- Two of these position a removable tray on the deck of a liquid handler. They stand 356 mm apart across the tray and 182 mm apart front to back.
- Datum: the tray's top face, z = 0. The tray is 8 mm thick and has a 10 mm through hole for each.
- A 6 mm deck pin stands in the hole's axis and reaches z = 2 mm. Its top 0.6 mm is chamfered. One of the two is a diamond pin, relieved along the line between them, so that a small error in their spacing doesn't bind the tray.
- The seated tray must rest on its own underside and be held within about 0.05 mm of centre.
- Users often lift one side first; the tray must not jam.
- Spilt liquid must not run through to the deck.
- Sideways load: at most 36 N, the deck drive's stall.
- Above the tray, plate guides begin 17 mm from the axis on one side; the tray's edge bevel begins at 12 mm on the other.
- Wiped with 70% ethanol. 300 a year.

A close bore locates well but jams when the tray tilts. Lifting one side by 8 mm over 356 mm tilts it by 1.3 degrees. If the bore fitted the pin along all 8.4 mm inside it, 0.1 mm of play would allow only 0.1/8.4 rad = 0.7 degrees.

So only the last 1.5 mm of the pin's full diameter run in the 6.1 mm bore, which allows 3.8 degrees. Below that the bore opens to 7.5 mm, with a short cone that leads the pin in.

The top is closed. The bore ends at z = 4 mm, 2 mm above the pin, under a dome 9 mm high. Liquid cannot pass, and the 7 mm rounding wipes clean.

The dome's 18 mm base rests on the tray and sets the height. The shank is 10.03 mm for a press fit and 7 mm long, so it ends 1 mm above the deck and the tray lies on its own underside.

Stainless 303 turns easily and, passivated, stands repeated ethanol wiping.

The part in OpenSCAD (millimetres):

```openscad
// Locator. A domed bush in the tray, which drops over a pin of the deck. Only the pin's last 1.5 fit, so that a tilted tray comes off.

$fn = 96;

PIN_FIT = 6.1;
BUSH_D = 10;
BUSH_L = 7;
BUSH_DEPTH = 11;
DOME_D = 18;
DOME_H = 9;
DOME_R = 7;
BUSH_MOUTH = 7.5;
MOUTH_DEPTH = 6.5;
PRESS = 0.03;
eps = 0.01;

// A round piece from its half section, as [diameter, z].
module turned(outline) {
    rotate_extrude()
        polygon([for (p = outline) [p[0] / 2, p[1]]]);
}

module bore() {
    turned([
        [0, -eps],
        [BUSH_MOUTH, -eps],
        [BUSH_MOUTH, MOUTH_DEPTH],
        [PIN_FIT, MOUTH_DEPTH + 0.4],
        [PIN_FIT, BUSH_DEPTH],
        [0, BUSH_DEPTH]
    ]);
}

module dome() {
    turned([
        [0, 0],
        [DOME_D, 0],
        for (a = [0 : 360 / $fn : 90])
            [DOME_D - 2 * DOME_R * (1 - cos(a)), DOME_H - DOME_R * (1 - sin(a))],
        [0, DOME_H]
    ]);
}

module locator() {
    difference() {
        union() {
            dome();
            translate([0, 0, -BUSH_L])
                cylinder(d = BUSH_D + PRESS, h = BUSH_L + eps);
        }
        translate([0, 0, -BUSH_L])
            bore();
    }
}

locator();
```
